A pressure-sensitive rubber edge, 36 mm high and self-adhesive, needs a firm backing round each end of a driverless indoor carrier; with two per vehicle that makes 600 a year. From the centreline and the body's end face, the body is 560 mm wide and has a 2 mm cover, through which M4 screws come from inside at x=0 and ±160, and on each flank 125 mm back; the edge's lead passes at x=112, and side panels begin 185 mm back. The body's corners are rounded to 80 mm, but up to 1 mm above the rubber the cover is cut away there, from x=±178 outward and as far as 102 mm back. Castors need 74 mm of free radius about points at x=±192, 93 mm back, the rubber wants as wide a bend as they allow, and a knock may reach 250 N.

The rubber bonds to the whole outer face, so no screw may stand out of it. I tap the M4 holes in the rail itself and make it 4 mm thick: with the 2 mm cover, a 6 mm screw from inside ends flush.

A strip 36 mm high matches the rubber. Between screws 160 mm apart it sees the most stress at the 9 mm lead hole: 250 N × 112 × 48 / 160 = 8.4 N m, over 72 mm³, or 117 MPa. A knock on a free end, 56 mm past the last screw, gives 250 × 56 / 85 = 164 MPa if the cover behind doesn't help. S235 bears both.

The corners are rolled to 102 mm inside radius, which keeps the rail 11 mm outside the castors' circles. The strip is cut and drilled flat, then rolled, and its ends stop 4 mm short of the side panels. I have it zinc plated, because paint would become the weakest layer under the adhesive.

CAD program (CadQuery, mm):

```python
"""Bumper rail, in its place on the vehicle: x runs from the centreline, y from the body's middle, with the end face at y=405, and z up from the floor."""

import cadquery as cq

BODY_W, BODY_L = 560, 810
BUMPER_Z, BUMPER_H, BUMPER_DEEP, BUMPER_END, BUMPER_R, RAIL_T = 70, 36, 28, 224, 130, 4
SKIRT_R = BUMPER_R - BUMPER_DEEP  # the bumper takes a wider bend than the body, and passes under its corners; it stays outside the castors
BUMPER_SCREW_X, BUMPER_SCREW_Y, BUMPER_LEAD_X = (-160, 0, 160), 280, 112


def wrap(proud, end, height, z, radius):
    """A block that fills the front of the body back to end, with its outer face proud of the body's."""
    return (
        cq.Workplane("XY", origin=(0, end, z))
        .box(BODY_W + 2 * proud, BODY_L / 2 + proud - end, height, centered=(True, False, True))
        .edges("|Z and >Y")
        .fillet(radius + proud)
    )


rail = wrap(RAIL_T, BUMPER_END, BUMPER_H, BUMPER_Z, SKIRT_R).cut(
    wrap(0, BUMPER_END, BUMPER_H, BUMPER_Z, SKIRT_R)
)

front = cq.Workplane("XZ", origin=(0, BODY_L / 2, BUMPER_Z))
side = cq.Workplane("YZ", origin=(0, BUMPER_SCREW_Y, BUMPER_Z))

rail = (
    rail.cut(front.pushPoints([(x, 0) for x in BUMPER_SCREW_X]).circle(4 / 2).extrude(12, both=True))
    .cut(side.circle(4 / 2).extrude(BODY_W / 2 + 12, both=True))
    .cut(front.center(BUMPER_LEAD_X, 0).circle(9 / 2).extrude(12, both=True))
)

result = rail
```
